This frame carries the filter fabric of a pool robot, 300 micron polyester 0.3 mm thick, over the debris bin. Owners lift it out with wet fingers and rinse it. 50,000 a year.

Heights from the fabric's upper face, x and y from the pump's axis, y aft; mm.
- It lies at -13.8 on a wall 1.4 wide, 9.5 inside a 246 × 290 oval. The tray leaves 239 × 283 there, but beside the latches only x ±102.4, falling to ±96.4 at y ±75; there the wall runs 2 inside that line and is 1.8 wide.
- Over the nose wheel the tray has a flat roof, also at -13.8: x ±18, from y -100 forward.
- Eight tabs of the cover, at (±34, ±138) and (±85, ±110), stop it at -9.8.
- A pod passes through: 45 × 127 about y -33.5 below -19.2, and 58 × 148 about y -37 above. Its shoulder, at -11.5 ahead of y -97, must close the gap.
- Pod screws hang to -2.6 at (±42, -80) and (±42, 15).
- A 12 mm washer and screw at y -131 reach -5.9.

A clogged filter is sucked upward with up to 4 kPa. No dirt may pass round the edge.

The frame is injection moulded straight onto the fabric, which saves gluing and leaves no gap for dirt. PP is cheap, tough when knocked out on a pool edge, and takes up no water. It shrinks 1.6 %, and limp fabric won't resist that, so the mould allows for it in full.

The rim measures 215 × 282 mm, cut in beside the latches, and covers the bin's wall all round but for the notch at the nose. That cuts the rim through, 13 mm wide; its own 1.8 mm wall stands on the roof over the nose wheel and keeps the dirt in. The rim's upstanding edge ends 0.2 mm under the cover's tabs, so suction can't lift the whole frame off, and a 0.2 mm slit is finer than the fabric.

Beside the latches, though, the eight tabs leave the rim free for 220 mm. Each side carries about 30 mm of the filter's width, which is 0.12 N/mm at 4 kPa. With about 1500 mm⁴ and PP's 1300 MPa, it bows up by 0.4 mm if its ends are held fast and by 1.9 mm if they can tilt, on top of the 0.2 mm, and dirt passes. So I ask the cover's designer for two more tabs a side, centred on (±98, ±37), 5 mm long across the rim's edge and 1 mm thick, from the cover's wall behind the latch down to -9.8. They clear the tray's wall by 0.4 mm and stop the upstanding edge as the other eight do. The spans of 74 mm then bow by less than 0.03 mm, and the slit of 0.23 mm in all stays finer than the fabric. The frame relies on these tabs: with a cover that lacks them, it doesn't keep the dirt in at 4 kPa.

From the rim the frame rises to a raised deck 1.8 mm thick, which gives the bin height. Ribs 8 and 10 mm wide divide its windows.

A well follows the pod's shoulder, which lies on the well's floor and shuts the opening. A 3 mm lip stiffens that edge. Hollows clear the four pod screws, and a notch clears the washer at the nose.

Five posts, 12 mm high, give wet fingers a hold.

The model, in build123d:

```python
"""Filter frame. Its origin lies on the mesh's upper face; until the last step moves it there, heights count from the pool's floor, 66.2 lower."""

import math
from functools import cache
from build123d import *

THIN = 1.8
DRAFT = 1
PLAN = (123, 145, 275, 106, 250)
BAY_X, BAY_HALF, BAY_SWEEP = 105, 73, 6  # the bays behind the latches
LEDGE = 52.4
STEER_Y = -131
DECK, DECK_Y, DECK_TOP, DECK_LEAN = (95, 127, 326, 76, 300), -5, 68, 10
FILTER_INSET, SUMP, SUMP_Y, SUMP_Z, SUMP_LEAN, NOTCH_R = 3.8, (78, 165, 16), -35.5, 47, 7, 6.5
SCALLOP_X, SCALLOP_R, SCALLOP_Z = 43, 7, 59
FILTER_POSTS = [(81, 9), (72, -82)]
TAIL_POST = (0, 92)
POST_H = 12
EAR_RIBS, NOSE_RIBS, SIDE_RIBS, KEEL_LIP = [(103, -93), (103, 93)], [(45, -139)], [(96.6, -30), (96.6, 30)], 3
MESH_TOP = DECK_TOP - THIN
MESH_INSET, MESH_CLEAR, MESH_LAP = 5.6, 3.4, 3.2  # the lap allows for the frame's 1.6 % of shrinkage
STEP_Z = 54.8  # sump and pod step up over the nose wheel
EYE_AT, EYE = (55, -97), (8.5, 12)
KEEL, KEEL_Y, KEEL_Z = (45, 127, 8, 20), -33.5, 16  # width, length, radii at front and rear
KEEL_FRONT = KEEL_Y - KEEL[1] / 2
MOUNTS = [(s * 42, y) for s in (-1, 1) for y in (-80, 15)]


def tan(degrees):
    return math.tan(math.radians(degrees))


def both(places):
    """The places on the right, and their mirror images on the left."""
    return [(s * x, y) for x, y in places for s in (-1, 1)]


def oval(sizes, y, inset=0):
    """Eight tangent arcs about (0, y)."""
    half_x, half_y, side, corner, end = sizes
    s, e = Vector(half_x - side, 0), Vector(0, half_y - end)
    span, way = (e - s).length, (e - s).normalized()
    along = ((side - corner) ** 2 - (end - corner) ** 2 + span**2) / (2 * span)
    c = s + way * along + Vector(-way.Y, way.X) * math.sqrt((side - corner) ** 2 - along**2)
    a, b = (c - s).normalized(), (c - e).normalized()
    quarter = [c + v * (corner - inset) for v in (a, (a + b).normalized(), b)]
    half = [Vector(half_x - inset, 0), *quarter, Vector(0, half_y - inset), *(Vector(-p.X, p.Y) for p in quarter[::-1])]
    points = [p + Vector(0, y) for p in (*half, *(-p for p in half))]
    return Face(Wire([Edge.make_three_point_arc(*(points[(k + i) % 16] for i in range(3))) for k in range(1, 16, 2)]))


def plan(inset=0):
    return oval(PLAN, 0, inset)


def oblong(sizes, y, inset=0):
    width, length, radius = sizes
    with BuildSketch() as outline, Locations((0, y)):
        RectangleRounded(width - 2 * inset, length - 2 * inset, radius - inset)
    return outline.face()


def stack(*levels):
    """A ruled solid through (height, outline) levels."""
    return Solid.make_loft([Pos(0, 0, z) * outline.outer_wire() for z, outline in levels], ruled=True)


def drafted(outline, z0, z1, inset=0, lean=DRAFT):
    """outline(inset) at z0, narrowing toward z1."""
    return stack((z0, outline(inset)), (z1, outline(inset + abs(z1 - z0) * tan(lean))))


def block(size, z0, z1, radius=0, lean=DRAFT):
    """A drafted block about the z axis, of that size at z0 and narrowing toward z1."""
    def outline(inset):
        return oblong((*size, radius), 0, inset) if radius else Face.make_rect(size[0] - 2 * inset, size[1] - 2 * inset)
    return drafted(outline, z0, z1, lean=lean)


def put(shape, places, mode=Mode.ADD):
    with Locations(*places):
        add(shape, mode=mode)


def posts(places, d, z0, z1, mode=Mode.ADD, lean=DRAFT):
    """Round bosses or cored pockets, d across at z0 and narrowing toward z1."""
    axis, high = Plane((0, 0, z0), x_dir=(1, 0, 0), z_dir=(0, 0, z1 - z0)), abs(z1 - z0)
    put(Solid.make_cone(d / 2, d / 2 - high * tan(lean), high, axis) if lean else Solid.make_cylinder(d / 2, high, axis), places, mode)


def pair(shape, mode=Mode.ADD):
    """Adds a feature of the right side and its mirror image."""
    add([shape, shape.mirror(Plane.YZ)], mode=mode)


def bay(x, half):
    """The bay behind the right latch, whose back wall stands at x."""
    with BuildSketch() as outline:
        with BuildLine():
            ends = [(x - BAY_SWEEP, s * half) for s in (-1, 1)]
            ThreePointArc(ends[0], (x, 0), ends[1])
            Polyline(ends[1], (PLAN[0] + 15, ends[1][1]), (PLAN[0] + 15, ends[0][1]), ends[0])
        make_face()
        fillet(outline.vertices().group_by(Axis.X)[0], 5 + half - BAY_HALF)
    return outline.face()


def rim_places(points):
    """Places on the plan's outline nearest to the points, with x pointing inward."""
    rim = plan().outer_wire()
    spots = [rim.closest_points(Vector(p))[0] for p in both(points)]
    return [Pos(p) * Rot(0, 0, math.degrees(math.atan2((t := rim.tangent_at(p)).X, -t.Y))) for p in spots]


def deck(inset=0):
    return oval(DECK, DECK_Y, inset)


def keel(inset=0):
    """The lower part of the pod in plan, which passes through the filter."""
    width, length, front, rear = KEEL
    with BuildSketch() as outline, Locations((0, KEEL_Y)):
        Rectangle(width - 2 * inset, length - 2 * inset)
        fillet(outline.vertices().group_by(Axis.Y)[-1], rear - inset)
        fillet(outline.vertices().group_by(Axis.Y)[0], front - inset)
    return outline.face()


def scallops():
    return [(math.copysign(SCALLOP_X, x), y) for x, y in MOUNTS]


def nose_step(grow):
    """What sump and pod leave free over the nose wheel's well, grown by grow."""
    return Pos(0, KEEL_FRONT - 20) * block((120, 40 + 2 * grow), STEP_Z + grow, KEEL_Z, lean=-DRAFT)


def sump(wall):
    with BuildPart() as well:
        add(drafted(lambda inset: oblong(SUMP, SUMP_Y, inset), DECK_TOP, SUMP_Z - wall, -wall, SUMP_LEAN))
        add(nose_step(-0.7 - wall).moved(Pos(0, 0, 0.5)), mode=Mode.SUBTRACT)
    return well.solid()


def filter_edge(inset):
    with BuildSketch() as outline:
        add(plan(FILTER_INSET + inset))
        pair(bay(BAY_X - 3.2 - inset, BAY_HALF + 3.2 + inset), Mode.SUBTRACT)
    return outline.face()


@cache
def filter_skin(share):
    """The raised deck as a solid: 0 gives its top, 1 the room underneath."""
    t = THIN * share
    with BuildPart() as skin:
        add(drafted(deck, LEDGE - share, DECK_TOP - t, t - 0.18 * share, DECK_LEAN))
        fillet(skin.faces().sort_by(Axis.Z)[-1].edges(), 3 - t)
        add(sump(t), mode=Mode.SUBTRACT)
        posts(scallops(), 2 * (SCALLOP_R + t), DECK_TOP, SCALLOP_Z - t, Mode.SUBTRACT, 3)
        put(block((2 * (NOTCH_R + t), 40 + 2 * t), LEDGE - 2, DECK_TOP + 1, NOTCH_R - 0.1 + t, -1.5), [(0, STEER_Y + NOTCH_R - 20)], Mode.SUBTRACT)
        put(block((20 + 2 * t, 20 + 2 * t), DECK_TOP, DECK_TOP - 6 - t, 3 + t, 3), [(0, DECK_Y + DECK[1] + 3)], Mode.SUBTRACT)
    return skin.solid()


def filter_windows():
    (_, near), (_, far) = FILTER_POSTS
    with BuildSketch() as windows:
        add(deck(MESH_INSET + MESH_LAP))
        add(oblong(SUMP, SUMP_Y, -5.5), mode=Mode.SUBTRACT)
        with Locations(*scallops()):
            Circle(SCALLOP_R + MESH_CLEAR + MESH_LAP, mode=Mode.SUBTRACT)
        Rectangle(10, 4 * DECK[1], mode=Mode.SUBTRACT)
        with Locations((0, near)):
            Rectangle(4 * DECK[0], 8, mode=Mode.SUBTRACT)
        with Locations((0, far + 5)):
            Rectangle(4 * DECK[0], DECK[1], align=(Align.CENTER, Align.MAX), mode=Mode.SUBTRACT)
        with Locations((0, DECK_Y + DECK[1])):
            RectangleRounded(30, 26, 6, mode=Mode.SUBTRACT)
    with BuildSketch() as rounded:
        for face in windows.faces():
            add(Face(face.outer_wire().offset_2d(-4).offset_2d(4)))
        with Locations(*[Pos(s * EYE_AT[0], EYE_AT[1]) * Rot(0, 0, -s * 35) for s in (-1, 1)]):
            SlotOverall(2 * EYE[1], 2 * EYE[0] - 2, rotation=90)
    return rounded.sketch


top = LEDGE + THIN
with BuildPart() as frame:
    extrude(Pos(0, 0, LEDGE) * filter_edge(0), amount=THIN + 2, dir=(0, 0, 1))
    extrude(Pos(0, 0, top) * filter_edge(1.3), amount=3, dir=(0, 0, 1), mode=Mode.SUBTRACT)
    put(Pos(FILTER_INSET + 7, 0) * block((13, 1.2), top, top + 1.6), rim_places(EAR_RIBS))
    put(Pos(FILTER_INSET + 2.5, 0) * block((4, 1.2), top, top + 1.6), rim_places(NOSE_RIBS))
    put(block((7, 1.2), top, top + 1.6), both(SIDE_RIBS))
    add(sump(THIN))
    add(sump(0), mode=Mode.SUBTRACT)
    posts(scallops(), 2 * SCALLOP_R, DECK_TOP, SCALLOP_Z, Mode.SUBTRACT, 3)
    add(filter_skin(0))
    add(filter_skin(1), mode=Mode.SUBTRACT)
    put(block((2 * NOTCH_R, 40), LEDGE - 2, DECK_TOP + 1, NOTCH_R - 0.1, -1.5), [(0, STEER_Y + NOTCH_R - 20)], Mode.SUBTRACT)
    # The pod's shoulder lies on the sump's floor and shuts the opening
    add(drafted(keel, SUMP_Z - THIN, SUMP_Z - THIN - KEEL_LIP, -1.9))
    add(drafted(keel, SUMP_Z - THIN - KEEL_LIP, SUMP_Z, -0.5), mode=Mode.SUBTRACT)
    extrude(Pos(0, 0, DECK_TOP) * filter_windows(), amount=THIN, dir=(0, 0, -1), mode=Mode.SUBTRACT)
    # Posts to lift it by
    posts([*both(FILTER_POSTS), TAIL_POST], 4.2, DECK_TOP, DECK_TOP + POST_H, lean=2)
    put(block((9, 1.3), DECK_TOP, DECK_TOP + POST_H - 4), [*both(FILTER_POSTS), Pos(*TAIL_POST) * Rot(0, 0, 90)])
    put(frame.part, [(0, 0, -MESH_TOP)], Mode.REPLACE)

result = frame.part
```
